- A trailing arm that holds one drive wheel of a 600 kg driverless vehicle on the floor. Two per vehicle, 400 a year.
- Datum: the pivot axis, x to the rear, y up, in mm. It swings ±3°.
- Pivot: a pressed-in pin, 30 in diameter, with bearings 48 apart between centres.
- Gearbox: axis at (200, 22), 110 square flange, 90 pilot, four M8 on an 86 square. The wheel's middle runs 70 outboard of the arm's.
- Spring: a 10 mm vertical rod at x 295. The spring's 32 mm seat rests at y 24 and pushes down with up to 620 N. A stop nut waits below, its face at y -8.
- The tyre pushes up with up to 1,075 N, driving and braking aside.
- A fixed cross tube fills x 58 to 98 up to y -2. A pad lies at y -32 as far as x 53. The floor is open from x 130 to 270.
- Indoors, with dust.

Everything that this arm joins lies in one plane, so a single 20 mm plate does it: S235, laser-cut, with the pin's and gearbox's seats bored in one set-up so that axle and pivot stay parallel.

Between pivot and gearbox the lower edge rises to y 8, 10 above the cross tube. At 3° of droop about 5 is left. Round the gearbox the plate is 120 square, which keeps 12.5 of metal outside the M8 holes.

The tail is the slimmest part, 16 high. Where it leaves the head, 35 from the spring, the stress is 620 x 35 / (20 x 16² / 6) = 25 MPa. The wheel's offset twists the arm with 1,075 x 0.07 = 75 N m, about 17 MPa in shear at the 45 mm neck, or 25 if the strips beside the lifting hole worked apart. The same twist tries to tilt the pin in its seat, which is why I keep the full 20 mm of grip.

The rod's hole is 14, so the rod stays free as the tail swings. A 9 mm hole at (60, 32) serves for lifting and clamping.

CAD program (OpenSCAD, mm):

```openscad
// Rocker. A trailing arm, about its pivot: x points to the rear, y up. It arches over the cross tube.

$fn = 192;

WHEEL_D = 200;
AXLE_Z = WHEEL_D / 2;
ROCKER_T = 20;
PIVOT_Y = -200;
PIVOT_Z = 78;
PIN_SEAT = 30;
TAIL_Y = 95;
TAIL_LOW = 8;
TAIL_HIGH = 24;
TAIL_HOLE = 14;
GEARBOX_W = 110;
GEARBOX_NOSE = 90;
GEARBOX_HOLES = 86;
CLEAR_8 = 9;
SIDES = [-1, 1];
eps = 0.01;

function four(x, y) = [for (j = SIDES, i = SIDES) [i * x, j * y]];

function about(centres, spots) = [for (c = centres, s = spots) c + s];

module holes(d, spots) {
    for (s = spots)
        translate([s[0], s[1], -ROCKER_T / 2 - eps])
            cylinder(d = d, h = ROCKER_T + 2 * eps);
}

module outline(points, r) {
    offset(r = r) offset(delta = -r)      // outer corners
        offset(r = -r) offset(delta = r)  // inner corners
            polygon(points);
}

ROCKER_CLAMPS = [[60, 32]];  // a hole for lifting and clamping

module bore_with_lead(d, spots, top) {
    for (s = spots)
        translate([s[0], s[1], 0])
            rotate_extrude()
                polygon([
                    [0, -ROCKER_T / 2 - eps],
                    [d / 2, -ROCKER_T / 2 - eps],
                    [d / 2, top - 0.5],
                    [d / 2 + 0.5 + eps, top + eps],
                    [0, top + eps]
                ]);
}

wheel = -PIVOT_Y;
rise = AXLE_Z - PIVOT_Z;
tail = TAIL_Y - PIVOT_Y;
half = GEARBOX_W / 2 + 5;

module rocker() {
    difference() {
        translate([0, 0, -ROCKER_T / 2])
            linear_extrude(height = ROCKER_T)
                outline([
                    [-28, -26], [28, -26],
                    [54, TAIL_LOW], [104, TAIL_LOW],
                    [wheel - half, rise - half], [wheel + half, rise - half],
                    [wheel + half, TAIL_LOW], [tail + 22, TAIL_LOW],
                    [tail + 22, TAIL_HIGH], [wheel + half, TAIL_HIGH],
                    [wheel + half, rise + half], [wheel - half, rise + half],
                    [-28, 26]
                ], 6);
        bore_with_lead(PIN_SEAT, [[0, 0]], ROCKER_T / 2);
        bore_with_lead(GEARBOX_NOSE, [[wheel, rise]], ROCKER_T / 2);
        holes(CLEAR_8, concat(about([[wheel, rise]], four(GEARBOX_HOLES / 2, GEARBOX_HOLES / 2)), ROCKER_CLAMPS));
        translate([tail, TAIL_LOW - eps, 0])
            rotate([-90, 0, 0])
                cylinder(d = TAIL_HOLE, h = TAIL_HIGH - TAIL_LOW + 2 * eps);
    }
}

rocker();
```
